Design the removable closure for a wall-mounted electrical junction box. Mains, control leads and a relay board are inside.

Datum: the middle of the box's lower rear edge.
- The box is 258 mm wide. Its side and rear walls are 100 mm high, and the side walls end 108.5 mm from the rear. Its top is open, and so is its front above a 26 mm lip whose outer face lies 113 mm from the rear.
- The lip has two M4 nuts at 76 mm either side of the middle, 15 mm up.
- An electrician must be able to take the closure off forwards, with the box staying on its wall.
- It must be earthed: a lead with an M4 ring lug arrives inside at 60 mm to the left of the middle, seen from the front, and 76 mm up.
- Dust and drips come from above.
- Yearly need: 200.

Both open faces can be covered by one L-shaped piece with a single bend between its legs, so drips from above meet no seam along the front edge. It is 2 mm DC01, laser-cut, folded and powder-coated.

The front leg lies on the lip. Above the lip it does not meet the side walls, which end at 108.5 mm: a flat leg would leave a slot 4.5 mm wide at each side. A finger can't pass, but dust and a stray wire can, and mains is inside. So the leg's side edges are folded back into returns, which pass outside the walls with 0.5 mm of play and end 106 mm from the rear. They overlap the walls by 2.5 mm, and stay 0.5 mm clear of the foremost cable gland on the left wall, whose flange reaches 105.5 mm. The right return passes the end of the cable tray beside the box with 1.5 mm to spare.

Over the returns the lid is 263 mm wide. The top leg is as wide, so drips fall outside them. Two small openings remain at each side of the front: one 2.5 mm high under the top leg, where the bends meet, and the box's own lower front corner, about 4 mm square, which faces down. Both are sheltered from above, but a thin wire could still enter. So it could at the box's two rear corners, where the walls leave upright slots 3.5 mm wide. A lid that comes off forwards can't cover these, so they are to be filled with sealant before mains is connected.

The top leg's underside sits at 100 mm, on the box's walls, and reaches back the full 115 mm to the rear face. Resting there, it needs no screws of its own. Two 4.5 mm holes at the lip's nuts hold the whole piece, and it pulls off forwards once they are undone.

A 4 mm hole at the lug's position takes a self-clinching M4 stud that points inward. The sheet round it is masked from the coating, so that the lug touches bare metal.

CAD program (build123d, mm):

```python
"""Junction lid."""

import math
from build123d import *

Y = Vector(0, 1, 0)
LOW = (Align.CENTER, Align.CENTER, Align.MIN)
CUT = Mode.SUBTRACT


def grid(xs, ys, zs=(0,)):
    return [(x, y, z) for x in xs for y in ys for z in zs]


def row(pitch, count, middle=0):
    return [middle + (k - (count - 1) / 2) * pitch for k in range(count)]


CLEAR = {3: 3.4, 4: 4.5, 5: 5.5, 6: 6.6, 8: 9, 10: 11, 12: 13.5, 20: 22}  # ISO 273 medium
SHEET = 2
CLINCH_STUD = (4, 12)
JUNCTION_L = 258
JUNCTION_W = 113
JUNCTION_H = 100
JUNCTION_RETURN, JUNCTION_PLAY = 9, 0.5  # the lid's side returns, measured over the bend: they end just before the foremost cable gland
JUNCTION_LID_SCREWS = grid(row(152, 2), [JUNCTION_W], [15])
JUNCTION_LID_EARTH = (60, JUNCTION_W + SHEET, 76)


def block(x0, x1, y0, y1, z0, z1, mode=Mode.ADD):
    with Locations(((x0 + x1) / 2, (y0 + y1) / 2, (z0 + z1) / 2)):
        Box(abs(x1 - x0), abs(y1 - y0), abs(z1 - z0), mode=mode)


def pegs(points, way, d, length, mode=Mode.ADD):
    with Locations(*[Plane(p, z_dir=way) for p in points]):
        Cylinder(d / 2, length, align=LOW, mode=mode)


def holes(points, way, d, depth):
    pegs(points, way, d, depth, CUT)


def fold(panel, a, b, t, angle=90, r=None):
    """Adds a bend to the edge a-b of a sheet panel, which lies to the left of that edge; a positive angle
    folds toward the panel's +z. Gives the flange's plane: x runs from b to a, y away from the bend."""
    r = r or t
    start, end = panel.from_local_coords(a), panel.from_local_coords(b)
    along, rise = (start - end).normalized(), panel.z_dir * t
    axis = Axis(end + panel.z_dir * (t + r if angle > 0 else -r), along if angle > 0 else -along)
    revolve(Face(Wire.make_polygon([start, end, end + rise, start + rise])), axis, abs(angle))
    turn = lambda v: v.rotate(Axis((0, 0, 0), axis.direction), abs(angle))
    return Plane(axis.position + turn(end - axis.position), along, turn(panel.z_dir))


def flange(panel, a, b, t, outside, angle=90, r=None):
    """A plain flange that stands 'outside' high, measured over the bend."""
    plane = fold(panel, a, b, t, angle, r)
    with Locations(plane):
        Box(math.dist(a, b), outside - t - (r or t), t, align=Align.MIN)
    return plane


half, top = JUNCTION_L / 2 + JUNCTION_PLAY + SHEET, JUNCTION_H - SHEET
side, front = half - 2 * SHEET, Plane.XZ.offset(-JUNCTION_W - SHEET)
with BuildPart() as lid:
    block(-side, side, JUNCTION_W, JUNCTION_W + SHEET, 0, top)
    flange(front, (half, top), (-half, top), SHEET, JUNCTION_W + SHEET)
    # The returns overlap the front edges of the box's side walls from outside
    flange(front, (side, 0), (side, top - JUNCTION_PLAY), SHEET, JUNCTION_RETURN)
    flange(front, (-side, top - JUNCTION_PLAY), (-side, 0), SHEET, JUNCTION_RETURN)
    holes(JUNCTION_LID_SCREWS, Y, CLEAR[4], SHEET)
    holes([JUNCTION_LID_EARTH], -Y, CLINCH_STUD[0], SHEET)

result = lid.part
```
